Design the rear door of a small control box, 240 wide and 236 high. Positions are from the middle of the opening, seen from the front of the box, with x to the right and y up.

The opening is 200 x 200. Two weld-on hinges, at y -65 and 65, turn about x -115; their barrels are 10 mm across, and their leaves lie on the door's outer face. The frame has one M6 nut at (94, -55). A foam seal, 3 mm thick, goes between door and frame and should be squeezed to 2. Inside, the door carries a mounting rail with M4 screws at (-22, 30) and (78, 30), loaded with 0.35 kg of controls. Two M4 studs are welded to its inner face: one at (-8, -80) for the earth wire that bonds the door to the box, one at (-88, -30) for a cable tie mount.

It must need a tool to open, since there is mains inside. The box is wiped, not hosed. Annual quantity 300.

A flat plate is enough here, so the door is laser-cut from 1.5 mm 304 and never sees the brake. It weighs 0.56 kg, little for two hinges even with the controls on it.

At 216 x 220 it overlaps the opening by 8 mm at the sides and 10 at top and bottom, which gives the foam a land all round. The width is limited by the hinges: their barrels reach to x -110 and the door's edge stops at -108. Corners are rounded 5 mm for the hands.

One 7 mm hole takes the M6 screw that keeps it shut and makes it a door for tools only. It leaves the screw 0.5 mm each way; a 6.2 mm hole would leave just 0.1, too little when nut and hinges are both welded on. Two 4.5 mm holes carry the rail. The studs are welded on after cutting and need no holes.

The upper free corner is some 165 mm from that single screw, and only the plate's stiffness presses the foam there. I'd check that corner on the first box.

CAD program (CadQuery, mm):

```python
"""Box door. Its inner face lies on z = 0."""

import cadquery as cq

DOOR_W = 216
DOOR_H = 220
DOOR_T = 1.5
LOCK_AT = (94, -55)  # x, y from the door's middle
LONG_RAIL = 124
DOOR_RAIL_AT = (28, 30)
SIDES = (-1, 1)


def rail_holes(at, length):
    return [(at[0] + side * (length / 2 - 12), at[1]) for side in SIDES]


door = (
    cq.Workplane("XY")
    .rect(DOOR_W, DOOR_H)
    .extrude(-DOOR_T)
    .edges("|Z")
    .fillet(5)
)
# 7 across for M6, since nut and hinges are welded on
lock_hole = cq.Workplane("XY").pushPoints([LOCK_AT]).circle(3.5).extrude(-DOOR_T)
rail_cuts = (
    cq.Workplane("XY")
    .pushPoints(rail_holes(DOOR_RAIL_AT, LONG_RAIL))
    .circle(2.25)
    .extrude(-DOOR_T)
)

result = door.cut(lock_hole).cut(rail_cuts)
```
